This rod carries the jaw links of a watch hand remover at its foot and houses a sprung plunger. Heights are from the foot.

- Two links, 0.8 mm thick, hang on 0.8 mm pins at height 4.4, 2.2 mm each side of the axis, and swing 23 degrees.
- The plunger's 1.5 mm stem ends at 7.0 at rest, and a 1.45 mm spring needs 13.2 mm above it. The plunger rises 8.3 mm, when the top of its 2.7 mm pad reaches 1.5.
- A 0.8 mm cross pin, 2.6 mm long, sits in the plunger at 6.0 and travels with it.
- A disc and a tube, both of 3.0 mm bore, slide on the rod from 6.0 up to 37.5, clear of the pin.
- A spring of 2.6 mm inside diameter fills 37.5 to 48, pushing with up to 15 N.
- At 48 another rod screws on, with an M2 hole threaded 5.2 mm deep.

We need 5,000 a year, for dry indoor use.

A blind bore must fit inside a stem that itself fits a 3.0 mm tube. With a 2.9 mm stem and a 1.6 mm bore the wall is 0.65 mm, so I use free-cutting steel, about twice as stiff as brass. It is turned and bored, then milled and nickel plated.

The bore runs 20.2 mm deep, for stem and spring. Its mouth has a recess 3.0 mm across and 1.5 mm deep, which takes the pad.

The foot is a block 7.2 mm across, milled to 4 mm thick and ending at 5.5, under the disc. A 0.9 mm slit in each side takes a link. The same cut continues up the stem as a window into the bore, where the pin's ends ride below the surface. Under the windows the foot stays whole over 4.6 mm of width and ties the cheeks together.

Above 35 mm the stem drops to 2.4 mm to guide the spring. It ends in an M2 stud 4.5 mm long, with a thread relief at its shoulder.

The part in OpenSCAD (millimetres):

```openscad
/*
Lower rod, lying along X: heights are X from the foot at 0.

KNUCKLE, LUG_X and BLOCK_X are measured from the tips of the closed jaws, 9.6 below the foot.
*/

$fn = 96;
eps = 0.01;

SLIT = 0.9;
PIN_HOLE = 0.85;
JAW_ANGLE = 27;
JAW_TIP = [-7.3, -1.3];
SHORT_LEG = 8.2;
SHORT_ARM = 2;
BLOCK_X = 9.6;
BLOCK_L = 5.5;
BLOCK_D = 7.2;
BLOCK_T = 4;
FOOT_D = 5.7;
FOOT_L = 3;
LUG_PITCH = 4.4;
// guides for the sleeve and the main spring
STEM_D = 2.9;
STEM_END = 35;
SEAT_D = 2.4;
SEAT_END = 48;
// for the plunger and its spring
WELL_D = 1.6;
WELL_DEPTH = 20.2;
// sawn into the well for the links and the cross pin
WINDOW_SAW_D = 10;
WINDOW_FLOOR = 0.5;
WINDOW_END = 13.5;
BRIDGE_W = 4.6;  // under the window the foot stays whole, and holds the cheeks apart
// takes the plunger's pad when freed hands lie under it at full stroke
RECESS_D = 3;
RECESS_DEPTH = 1.5;
STUD_D = 2;
STUD_L = 4.5;
STUD_NECK_D = 1.5;
STUD_NECK_L = 1.1;
LEAD_IN = 0.3;

function rotate(point, angle) = [
    point[0] * cos(angle) - point[1] * sin(angle),
    point[0] * sin(angle) + point[1] * cos(angle)
];

KNUCKLE = rotate(-JAW_TIP, JAW_ANGLE);
// the short link reaches from the knuckle to the lug, which sits at half the lug pitch
LUG_X = KNUCKLE[0] + sqrt(pow(norm([SHORT_ARM, SHORT_LEG]), 2) - pow(KNUCKLE[1] - LUG_PITCH / 2, 2));

// Half section of a threaded stud with its relief, from a shoulder at x out to the axis.
function stud(x) =
    let (
        depth = (STUD_D - STUD_NECK_D) / 2,
        steps = [
            [0, STUD_NECK_D], [STUD_NECK_L, STUD_NECK_D], [STUD_NECK_L, STUD_D],
            [STUD_L - depth, STUD_D], [STUD_L, STUD_NECK_D], [STUD_L, 0]
        ]
    )
    [for (s = steps) [x + s[0], s[1] / 2]];

// Half section of the rod as [x, radius], with the rim of the foot chamfered.
function lower_rod_profile() =
    let (
        rim = [0, FOOT_D / 2],
        flank = [FOOT_L, (BLOCK_D - FOOT_D) / 2],
        steps = [
            [FOOT_L, BLOCK_D], [BLOCK_L, BLOCK_D], [BLOCK_L, STEM_D],
            [STEM_END, STEM_D], [STEM_END + LEAD_IN, SEAT_D], [SEAT_END, SEAT_D]
        ]
    )
    concat(
        [[0, 0], rim - [0, LEAD_IN], rim + LEAD_IN * flank / norm(flank)],
        [for (s = steps) [s[0], s[1] / 2]],
        stud(SEAT_END)
    );

// a slit up each side of the block, sunk into the well above the foot
module slit() {
    linear_extrude(height = SLIT, center = true) {
        translate([-eps, BRIDGE_W / 2])
            square([BLOCK_L + eps, BLOCK_D]);
        hull()
            for (x = [BLOCK_L, WINDOW_END])
                translate([x, WINDOW_FLOOR + WINDOW_SAW_D / 2])
                    circle(d = WINDOW_SAW_D);
    }
}

module pin_holes() {
    for (y = [-LUG_PITCH / 2, LUG_PITCH / 2])
        translate([LUG_X - BLOCK_X, y, 0])
            cylinder(d = PIN_HOLE, h = 2 * BLOCK_T, center = true);
}

module well() {
    rotate([0, 90, 0])
        translate([0, 0, -eps]) {
            cylinder(d = WELL_D, h = WELL_DEPTH + eps);
            cylinder(d = RECESS_D, h = RECESS_DEPTH + eps);
        }
}

module rod() {
    difference() {
        intersection() {
            rotate([0, 90, 0])
                rotate_extrude()
                    polygon([for (p = lower_rod_profile()) [p[1], p[0]]]);
            cube([3 * SEAT_END, 2 * BLOCK_D, BLOCK_T], center = true);
        }
        well();
        slit();
        mirror([0, 1, 0]) slit();
        pin_holes();
    }
}

rod();
```
